Guides one of four upright columns under a lifting deck.

- The column is 39.92 mm in diameter and runs in two bought composite bushes, 40 × 44 × 40 mm, pressed into H7 seats.
- The part is welded into 60.3 mm holes through the top and bottom of a box beam 200 mm deep. Welding may leave it 2.5 mm off its true place, yet all four columns must run parallel.
- Datum: the beam's top. The column's lower end rises to 194 mm below it at full lift. The deck's fittings come down to 39 mm above it.
- Side load: 1 kN on the column, up to 240 mm above the part.
- The frame can be machined from above after welding.
- 240 a year.

Welding will pull the part out of line, so the bush seats have to be cut afterwards. I turn the sleeve from thick S355 tube, 60 mm outside and 212 mm long, which leaves 6 mm above and below the beam for the welds.

In the welded frame one 44 mm bore, 142 mm deep, is cut from above. It takes both bushes in line: the lower rests on a 4 mm shoulder, whose 42 mm bore is cut in the same set-up, and the upper ends flush. At 3.2 diameters deep the boring bar stays stiff.

The bushes' centres are 102 mm apart, so 1 kN at the top of its lever gives about 3.5 kN on the upper bush, or 2.2 MPa. The column's end stays below the lower bush at full lift.

Under the shoulder the bore opens to 46 mm. The column has 3 mm round it there, so it still passes a sleeve welded 2.5 mm off. Chamfers of 0.8 mm lead the bushes in.

The part in OpenSCAD (millimetres):

```openscad
// Column sleeve. One H7 seat, bored from above, takes both bushes in line: the lower on its shoulder, the upper flush. z = 0 is the sleeve's top, 6 above the beam's top.

$fn = 96;

BEAM_DEPTH = 200;
LEAD_IN = 0.8;
COLUMN_SLEEVE_D = 60;
COLUMN_SLEEVE_BORE = 42;
COLUMN_SLEEVE_OVER = 6;
COLUMN_SEAT = 142;
COLUMN_BUSH_D = 44;
COLUMN_RELIEF = 46;  // below the bushes the column passes a sleeve that is welded in 2.5 off its place
COLUMN_SHOULDER = 4;
COLUMN_SLEEVE_LENGTH = BEAM_DEPTH + 2 * COLUMN_SLEEVE_OVER;

module guide() {
    outer = COLUMN_SLEEVE_D / 2;
    bore = COLUMN_SLEEVE_BORE / 2;
    seat = COLUMN_BUSH_D / 2;
    relief = COLUMN_RELIEF / 2;
    edge = LEAD_IN;
    under = -COLUMN_SEAT - COLUMN_SHOULDER;
    end = -COLUMN_SLEEVE_LENGTH;

    rotate_extrude()
        polygon([
            // outside, from the top down
            [outer - edge, 0],
            [outer, -edge],
            [outer, end + edge],
            [outer - edge, end],
            // relief, from the bottom up
            [relief + edge, end],
            [relief, end + edge],
            [relief, under],
            // shoulder
            [bore, under],
            [bore, -COLUMN_SEAT],
            // seat
            [seat, -COLUMN_SEAT],
            [seat, -edge],
            [seat + edge, 0]
        ]);
}

guide();
```
